A technician pulls a 110 g module out of a rack by this part, so it must take 70 N straight out. It stands on a flat steel front 0.8 thick, fixed from behind through two 2.4 holes, 16.5 above and below centre. Use the midpoint of the holes as datum.

To the left, air outlets begin at 4.3. To the right, the next module's space begins at 4.65. Height is limited to 41.6 and projection to 32. A release tab 20.5 high moves in from the right. Its body reaches 10.8 out and needs free passage. Its nose, from 10.8 to 13.5 out, starts with its inner face 3.3 right of the datum and must be stopped after 4.65 of travel, under a 50 N squeeze.

The left face carries a film label 0.25 thick. Colour red, V-0, air at 60 °C, 100,000 a year.

PC-ABS V0, moulded in red, gives the colour without paint. The shape is a D, 28 out, 39.4 high and 5.5 thick, so it clears the air outlets by 1.5.

A window 23.5 high and 11.5 deep lets the tab's body swing through. Past it a recess leaves a ledge 1.4 thick, or 1.15 behind the label. The ledge's face lies 1.35 left of the datum, and there the nose stops.

The solid D would be too thick to mould without sink marks, so it is cored from the right to walls of about 2, with ribs under the grip. A flat 15 high, sunk 1.2, gives the finger its place.

Two pilot holes of 1.85, 9.5 deep, take 2.2 thread-forming screws; the pull puts 35 N on each. A field 0.25 deep on the left takes the label flush. The outline, the window and the cores have 1 degree of draft.

CAD program (CadQuery, mm):

```python
"""Handle."""

import cadquery as cq

HANDLE_T = 5.5
HANDLE_R = 19.7
HANDLE_OUT = 28
HANDLE_EDGE = 1.3
OPENING_H, OPENING_L, OPENING_R, OPENING_EDGE = 23.5, 11.5, 2, 0.9
LABEL_R = 18.2
LABEL_Y = -12.5
LABEL_T = 0.25
HANDLE_SCREW_Z = 16.5
PILOT_D = 1.85
PILOT_L = 9.5
HANDLE_WALL = 2.2
POCKET_Y = -10.5
LEG_CORE, LEG_CORE_AT = (7.5, 1.3), (-5.3, 13.6)  # beside each screw
GRIP_W, GRIP_SINK, RIBS, RIB_PITCH = 15, 1.2, 4, 4  # a ribbed flat for a finger or a gripper's jaw
LEDGE_T, LEDGE_L, LEDGE_H = 1.4, 3.5, 21.5  # the tab lands here and ends the latch's stroke
DRAFT = 1


def rounded_rect(length, height, radius):
    return cq.Sketch().rect(length, height).vertices().fillet(radius).reset()


def d_shape(radius, start):
    """The part of a circle about the handle's centre that lies outside y = start."""
    return (
        cq.Sketch()
        .push([(HANDLE_R - HANDLE_OUT, 0)])
        .circle(radius)
        .reset()
        .push([(start + HANDLE_OUT, 0)])
        .rect(2 * HANDLE_OUT, 4 * HANDLE_R, mode="s")
        .reset()
    )


def handle_pockets():
    """Coring from the right, ribbed under the grip and open to the window where the tab lands"""
    right = cq.Workplane("YZ", origin=(HANDLE_T / 2, 0, 0))
    rooms = (
        d_shape(HANDLE_R - HANDLE_WALL, POCKET_Y)
        .face(
            rounded_rect(2 * (OPENING_L + HANDLE_WALL), OPENING_H + 2 * HANDLE_WALL, OPENING_R + HANDLE_WALL),
            mode="s",
        )
        .rarray(1, RIB_PITCH, 1, RIBS)
        .rect(2 * HANDLE_OUT, HANDLE_WALL / 2, mode="s")
        .reset()
        .vertices()
        .filter(lambda v: abs(v.Center().y) < GRIP_W / 2 or v.Center().x > POCKET_Y - 0.1)
        .fillet(HANDLE_WALL / 3)
        .reset()
    )
    pockets = (
        right.placeSketch(rooms)
        .extrude(HANDLE_WALL - HANDLE_T, taper=DRAFT)
        .edges("<X")
        .fillet(HANDLE_WALL / 4)
    )
    leg_cores = (
        cq.Workplane("YZ", origin=(HANDLE_T / 2, LEG_CORE_AT[0], 0))
        .rarray(1, 2 * LEG_CORE_AT[1], 1, 2)
        .slot2D(*LEG_CORE)
        .extrude(HANDLE_WALL - HANDLE_T, taper=DRAFT)
    )
    grip = cq.Workplane("XY").box(
        GRIP_SINK, HANDLE_OUT - OPENING_L, GRIP_W, centered=(False, False, True)
    ).translate((HANDLE_T / 2 - GRIP_SINK, -HANDLE_OUT, 0))
    ledge = (
        cq.Workplane("YZ", origin=(HANDLE_T / 2, -OPENING_L, 0))
        .placeSketch(rounded_rect(2 * LEDGE_L, LEDGE_H, HANDLE_WALL / 4))
        .extrude(LEDGE_T - HANDLE_T, taper=DRAFT)
    )
    return pockets.union(leg_cores).union(grip).union(ledge)


def handle_pilots():
    return (
        cq.Workplane("XZ")
        .rarray(1, 2 * HANDLE_SCREW_Z, 1, 2)
        .circle(PILOT_D / 2)
        .extrude(PILOT_L, taper=DRAFT / 2)
    )


# a ring, of which the handle is the outer half
ring = (
    cq.Workplane("YZ")
    .slot2D(2 * HANDLE_OUT, 2 * HANDLE_R)
    .extrude(HANDLE_T / 2, taper=DRAFT)
    .edges(">X")
    .fillet(HANDLE_EDGE)
)
opening = (
    cq.Workplane("YZ")
    .placeSketch(rounded_rect(2 * OPENING_L, OPENING_H, OPENING_R))
    .extrude(HANDLE_T / 2, taper=-DRAFT)
)
ring = ring.cut(opening)
opening_edges = ring.faces(">X").val().innerWires()[0].Edges()
ring = ring.newObject(opening_edges).fillet(OPENING_EDGE).mirror("YZ", union=True)

inner_half = cq.Workplane("XY").box(
    2 * HANDLE_T, 2 * HANDLE_OUT, 4 * HANDLE_R, centered=(True, False, True)
)
field = (
    cq.Workplane("YZ", origin=(-HANDLE_T / 2, 0, 0))
    .placeSketch(d_shape(LABEL_R, LABEL_Y).vertices().fillet(1.5).reset())
    .extrude(LABEL_T)
)

result = ring.cut(inner_half).cut(handle_pockets()).cut(field).cut(handle_pilots())
```
